This end shield bolts a servo motor to its machine and carries the fixed shaft bearing, 641 N across and up to 120 N along the axis, with 20 N m of reaction torque, in coolant splash. From the mounting face rearward it meets a 95 mm machine bore and four M8 bolts on a 130 mm circle, a 25 x 40 x 7 shaft seal from 2 to 9 mm, a 52 x 15 bearing from 11 to 26, and at 10 the housing, which has a 101 mm register 5 deep, an O-ring groove round that out to 105.2 mm, M5 threads at 51.2 mm to each side and 33 up and down, and a 3 mm dowel standing 2.5 proud, 27 to the right and 52 below the axis, seen from behind. A circlip on the shaft lies against the bearing's front, from 9.8 to 11; it sweeps 32.5 mm and is fitted from the front. A retaining plate behind the bearing needs three M3 threads on a 58 mm circle at 100, 190 and 325 degrees, counted anticlockwise from the right, seen from behind; the yearly need is 5,000.

Seats, spigots and ribs in one piece at 5,000 a year point to a die casting in A380, with 0.5 mm of stock where it is turned.

The flange is 115 mm square and 10 thick. Solid, it would be a heavy lump for a casting, so the front has an 86 mm recess with eight ribs running to the hub, and pockets thin the flange from behind, where the housing covers them.

The 95 mm pilot stands 3 mm high; the rear spigot is 100.92 mm and 4 long. The seal and bearing seats are turned from opposite sides of a thin web. The hub ends at 25.7 mm, 0.3 short of the bearing, so the plate presses on the outer ring and not on the hub. That matters because the aluminium seat outgrows the ring by about 0.04 mm with an 80 K rise.

The M5 heads sink 5.2 mm, below the mounting face. The M3 threads are blind.

The part in CadQuery (millimetres):

```python
"""Front shield. The mounting face is z = 0; z points rearward and y up."""

from math import cos, radians, sin, tan
import cadquery as cq

STOCK = 0.5  # on cast faces that are machined
DRAFT = 1.5
CORE_DRAFT = 3.5
BREAK = 0.3
LEAD_IN = 0.5
SLIP = 0.08  # off a spigot's diameter, H7/f7
PITCH = {3: 0.5, 4: 0.7, 5: 0.8, 6: 1.0}
CLEARANCE = {3: 3.4, 4: 4.5, 5: 5.5}
FRAME, FLANGE, FLANGE_CORNER = 115, 10, 16
BOLT_CIRCLE, BOLT_HOLE = 130, 9
PILOT, PILOT_HEIGHT = 95, 3
RECESS, RECESS_FLOOR = 86, 6.5
HUB, HUB_FACE = 47, 2
RIBS, RIB_WIDTH, RIB_TOP = 8, 2.2, 3.5
TIE_X, TIE_Y = 51.2, 33  # the M5 screws into the housing
TIE_SINK, TIE_SINK_DEPTH = 10, 5.2
RETAINER_CIRCLE, RETAINER_ANGLES = 58, (100, 190, 325)  # its three screws
RECESS_HOLE, RECESS_HOLE_DEPTH = 4.5, 4  # in line with two of those screws, but blind, so that nothing passes the seals
DOWEL = 3
DOWEL_PROUD = 2.5
DOWEL_SPOT = (27, -52)
INNER_POCKET, OUTER_POCKET = (93.2, 3.4, 3), (108.6, 2.2, 5)
CORNER_POCKET_SPOT, CORNER_POCKET_D = (33.8, 51.6), 5.4
OUTER_POCKET_ARCS = ((8, 17), (39, 43), (98, 43), (155, 17))  # start and arc, clear of the shield's screws
SEAL = (25, 40, 7)
FRONT_BEARING, FRONT_BEARING_AT = (25, 52, 15), 11  # 6205, sealed, fixed; 20,000 hours at 6000 rpm under the rated loads
SEAL_STOP, RING_RELIEF = 36, 46.5
BEARING_HUB_WALL = 4.2
RETAINER_GAP = 0.3
RETAINER_THREAD, RETAINER_DRILL = 8, 10
RETAINER_AT = FRONT_BEARING_AT + FRONT_BEARING[2]
FRONT_HUB_END = RETAINER_AT - RETAINER_GAP
REGISTER = 101
SPIGOT = 4


def polar(radius, angle):
    return radius * cos(radians(angle)), radius * sin(radians(angle))


def circle_of(diameter, count, first):
    return [polar(diameter / 2, first + k * 360 / count) for k in range(count)]


def corners(x, y):
    return [(x, y), (-x, y), (-x, -y), (x, -y)]


TIES = corners(TIE_X, TIE_Y)
BOLTS = circle_of(BOLT_CIRCLE, 4, 45)
RETAINER_SCREWS = [polar(RETAINER_CIRCLE / 2, a) for a in RETAINER_ANGLES]


def lean(depth, angle=DRAFT):
    return depth * tan(radians(angle))


def outline(points):
    """A closed outline; a third number rounds that corner."""
    corner_points = [p[:2] for p in points]
    sketch = cq.Sketch().polygon(corner_points + corner_points[:1])
    for x, y, *radius in points:
        if radius:
            sketch = sketch.vertices(cq.selectors.NearestToPointSelector((x, y, 0))).fillet(radius[0]).reset()
    return sketch


def mirrored(points):
    """The right half of an outline, completed by its left half."""
    return points + [(-p[0], *p[1:]) for p in reversed(points) if p[0]]


def rounded(width, height, radius):
    return cq.Sketch().rect(width, height).vertices().fillet(radius).reset()


def turned(points, angle=360):
    """A solid of revolution about z, from (radius, z) corners."""
    return cq.Workplane("XZ").placeSketch(outline(points)).revolve(angle, (0, 0, 0), (0, 1, 0))


def cone(d0, z0, d1, z1):
    return turned([(0, z0), (d0 / 2, z0), (d1 / 2, z1), (0, z1)])


def drilled(d, depth):
    """A blind hole, sunk toward -z, that ends in the drill's point."""
    return turned([(0, 1), (d / 2, 1), (d / 2, -depth), (0, -depth - d / 2 / tan(radians(70)))])


def tapped(d, thread, depth):
    """A blind tapped hole, sunk toward -z."""
    core = (d - PITCH[d]) / 2
    return turned([(0, 1), (d / 2, 1), (d / 2, -thread), (core, -thread), (core, -depth), (0, -depth - core / tan(radians(70)))])


def facing_front(z):
    """A face at z that looks toward the shaft end; y is turned over on it."""
    return cq.Workplane(cq.Plane(origin=(0, 0, z), xDir=(1, 0, 0), normal=(0, 0, -1)))


DOWEL_SLIP, DOWEL_SLIP_DEPTH = DOWEL + 0.2, DOWEL_PROUD + 0.5


def rib_section(top, floor, width):
    """A cast rib that stands from z = floor to z = top, with a round crest and filleted roots."""
    way = 1 if top > floor else -1
    root = width / 2 + lean(abs(top - floor), 5)
    foot = floor - way * 0.1
    return outline(mirrored([(root + 1, floor - way), (root + 1, foot), (root, foot, 1), (width / 2, top, width * 0.4)]))


def arc_pocket(circle, width, floor, mouth, start, arc):
    """A drafted pocket along an arc, which cores out a thick ring."""
    radius, wide = circle / 2, width / 2
    narrow = wide - lean(mouth - floor, 3)
    pocket = turned([
        (radius - narrow, floor, 0.6), (radius + narrow, floor, 0.6), (radius + wide, mouth), (radius - wide, mouth)], arc)
    pocket = pocket.rotate((0, 0, 0), (0, 0, 1), start)
    end = turned([(0, floor), (narrow, floor, 0.6), (wide, mouth), (0, mouth)], 180)
    for angle, turn in ((start, start + 180), (start + arc, start + arc)):
        pocket = pocket.union(end.rotate((0, 0, 0), (0, 0, 1), turn).translate((*polar(radius, angle), 0)))
    return pocket


def flange_pockets():
    """The housing covers them all."""
    back, sector = FLANGE + STOCK, 360 / RIBS
    inner = [arc_pocket(*INNER_POCKET, back, (k + 0.5) * sector + 3.5, sector - 7) for k in range(RIBS)]
    outer = [arc_pocket(*OUTER_POCKET, back, half + start, arc) for half in (0, 180) for start, arc in OUTER_POCKET_ARCS]
    corner = cone(CORNER_POCKET_D - 0.8, 2.5, CORNER_POCKET_D, back)
    return inner + outer + [corner.translate((x, y, 0)) for x, y in corners(*CORNER_POCKET_SPOT)]


def front_shield_casting():
    back, spigot_end, hub_end = FLANGE + STOCK, FLANGE + SPIGOT + STOCK, FRONT_HUB_END + STOCK
    seal, seat, hub = SEAL[1] / 2 - STOCK, FRONT_BEARING[1] / 2 - STOCK, FRONT_BEARING[1] / 2 + BEARING_HUB_WALL
    seal_floor, seat_floor, stop = HUB_FACE + SEAL[2] - STOCK, FRONT_BEARING_AT + STOCK, SEAL_STOP / 2 - STOCK
    pilot, spigot, nose = PILOT / 2 + STOCK, REGISTER / 2 + STOCK, -PILOT_HEIGHT - STOCK
    inset = lean(back + STOCK)
    casting = (
        cq.Workplane("XY", origin=(0, 0, -STOCK))
        .placeSketch(
            rounded(FRAME - 2 * inset, FRAME - 2 * inset, FLANGE_CORNER - inset),
            rounded(FRAME, FRAME, FLANGE_CORNER).moved(cq.Location(cq.Vector(0, 0, back + STOCK))),
        )
        .loft()
    )
    casting = casting.cut(cq.Workplane("XY").circle(RECESS / 2 + 2).extrude(2 * back, both=True))
    casting = casting.union(turned([
        (stop, seal_floor), (seal - 0.45, seal_floor, 0.8), (seal, HUB_FACE), (HUB / 2, HUB_FACE, 0.8), (HUB / 2 + 0.4, RECESS_FLOOR, 1.5),
        (RECESS / 2 - lean(RECESS_FLOOR - nose, CORE_DRAFT), RECESS_FLOOR, 1.5), (RECESS / 2, nose), (pilot, nose), (pilot + 0.2, -STOCK),
        (spigot + 0.3, -STOCK), (spigot + 0.3, back), (spigot, spigot_end), (spigot - 2.3, spigot_end), (spigot - 2.6, back),
        (hub + lean(hub_end - back, 2.5), back, 1.5), (hub, hub_end), (seat, hub_end), (seat - lean(hub_end - seat_floor, 3), seat_floor, 0.8),
        (stop, seat_floor), (stop - 0.2, back)]))
    rib = (
        cq.Workplane("YZ", origin=(HUB / 2 - 1, 0, 0))
        .placeSketch(rib_section(RIB_TOP, RECESS_FLOOR, RIB_WIDTH))
        .extrude((RECESS - HUB) / 2 + 2)
    )
    for k in range(RIBS):
        casting = casting.union(rib.rotate((0, 0, 0), (0, 0, 1), k * 360 / RIBS))
    for pocket in flange_pockets():
        casting = casting.cut(pocket)
    lug = cone(7.8, back - 1, 6.6, hub_end)
    for x, y in RETAINER_SCREWS:  # lugs for the retainer's screws
        casting = casting.union(lug.translate((x, y, 0)))
    bolt_core = cone(BOLT_HOLE - 0.6, -STOCK, BOLT_HOLE - 1.8, back)
    for x, y in BOLTS:
        casting = casting.cut(bolt_core.translate((x, y, 0)))
    tie_core = turned([(0, -STOCK), (4.7, -STOCK), (4.3, TIE_SINK_DEPTH - STOCK), (2.4, TIE_SINK_DEPTH - STOCK), (2, back), (0, back)])
    for x, y in TIES:
        casting = casting.cut(tie_core.translate((x, y, 0)))
    return casting


FRONT_PILOT = [(RECESS / 2 - 1, -PILOT_HEIGHT), (PILOT / 2 - LEAD_IN, -PILOT_HEIGHT), (PILOT / 2, LEAD_IN - PILOT_HEIGHT), (PILOT / 2, 0)]
FRONT_SPIGOT = [(RECESS / 2, FLANGE + SPIGOT), ((REGISTER - SLIP) / 2 - LEAD_IN, FLANGE + SPIGOT), ((REGISTER - SLIP) / 2, FLANGE + SPIGOT - LEAD_IN), ((REGISTER - SLIP) / 2, FLANGE)]
SEAL_SEAT = [(SEAL[1] / 2 + BREAK, HUB_FACE), (SEAL[1] / 2, HUB_FACE + 0.8), (SEAL[1] / 2, HUB_FACE + SEAL[2]), (SEAL_STOP / 2, HUB_FACE + SEAL[2])]
FRONT_SEAT = [(FRONT_BEARING[1] / 2 + LEAD_IN, FRONT_HUB_END), (FRONT_BEARING[1] / 2, FRONT_HUB_END - LEAD_IN), (FRONT_BEARING[1] / 2, FRONT_BEARING_AT),
              (RING_RELIEF / 2, FRONT_BEARING_AT), (RING_RELIEF / 2 - 0.6, FRONT_BEARING_AT - 0.6), (SEAL_STOP / 2, FRONT_BEARING_AT - 0.6)]

shield = (
    front_shield_casting()
    .cut(turned([*FRONT_PILOT, (FRAME, 0), (FRAME, -10), (FRONT_PILOT[0][0], -10)]))
    .cut(turned([*FRONT_SPIGOT, (FRAME, FLANGE), (FRAME, 30), (0, 30), (0, FRONT_HUB_END), (RECESS / 2, FRONT_HUB_END)]))
    .cut(turned([(0, HUB_FACE), *SEAL_SEAT, *reversed(FRONT_SEAT), (0, FRONT_HUB_END)]))
)
shield = shield.copyWorkplane(facing_front(0)).pushPoints(BOLTS).hole(BOLT_HOLE)
shield = shield.copyWorkplane(facing_front(0)).pushPoints(TIES).cboreHole(CLEARANCE[5], TIE_SINK, TIE_SINK_DEPTH)

recess_hole = drilled(RECESS_HOLE, RECESS_HOLE_DEPTH).rotate((0, 0, 0), (1, 0, 0), 180)
for x, y in RETAINER_SCREWS[:2]:
    shield = shield.cut(recess_hole.translate((x, y, RECESS_FLOOR)))
retainer_hole = tapped(3, RETAINER_THREAD, RETAINER_DRILL)
for x, y in RETAINER_SCREWS:
    shield = shield.cut(retainer_hole.translate((x, y, FRONT_HUB_END)))
shield = shield.cut(drilled(DOWEL_SLIP, DOWEL_SLIP_DEPTH).translate((*DOWEL_SPOT, FLANGE)))

result = shield
```
